The standing jaw of an excavator grab needs a working face that carries stone and logs and joins its three fingers.

- The fingers are 20 mm steel plates, one in the middle and two with inner faces 264 mm either side of it. Their front edges are hollow, at 518 mm radius, from 15.5° to 66.5° about one centre. The face is welded into these hollows.
- Wear tips on the fingers reach 294 mm either side of the middle. The face must cover them.
- 6 mm cross plates meet its back in each bay, at 17.5° and 65°; so does a 10 mm rib 114 mm from the middle, from 34° to 63°.
- Load: 1,000 kg resting anywhere, also midway between two fingers.
- When the grab shuts, four teeth press on the front near the 15.5° edge, with 17 kN in all.
- Stones scrape it daily. 120 a year.

The face has to follow the fingers' hollow edges, so it is one plate rolled to 518 mm outside radius over 51°. One piece across all three fingers ties them together and leaves no seams for stones to catch. It is 588 mm wide, flush with the outer wear tips.

Where no rib backs it, the face spans 254 mm. If 1,000 kg rests on a 100 mm wide strip with welded ends, the moment is 9,810 × 254 / 8 = 311 N m. At 10 mm thick that gives 187 MPa; at 8 mm it would be 292 MPa, with little left for wear. So it is 10 mm S355, which welds readily to the fingers.

The closing teeth land within 2° of the cross plates at 17.5°, which back the face there. It needs no holes or stiffeners of its own. The blank is laser cut as a plain rectangle and rolled.

The part in OpenSCAD (millimetres):

```openscad
// Fixed belly: the working face, about the centre of the fingers' hollows. Z runs across the
// grab from its middle. FIXED_BELLY_SPAN has the brief's angles; the solid is turned back so
// that its 15.5° edge lies on +X, and runs from 0° to 51°.

$fn = 360;

TINE_T = 20;
TIP_T = 10;
BELLY_T = 10;
OUTER_TINE_Y = 264;
FIXED_WIDTH = 2 * (OUTER_TINE_Y + TINE_T + TIP_T);
BELLY_R = 518;
FIXED_BELLY_SPAN = [15.5, 66.5];

// The half section of a ring or a groove, from its diameters.
module band(inner, outer, start, length) {
    translate([inner / 2, start])
        square([(outer - inner) / 2, length]);
}

radius = BELLY_R - BELLY_T;
thickness = BELLY_T;
span = FIXED_BELLY_SPAN;
width = FIXED_WIDTH;

rotate_extrude(angle = span[1] - span[0])
    band(2 * radius, 2 * (radius + thickness), -width / 2, width);
```
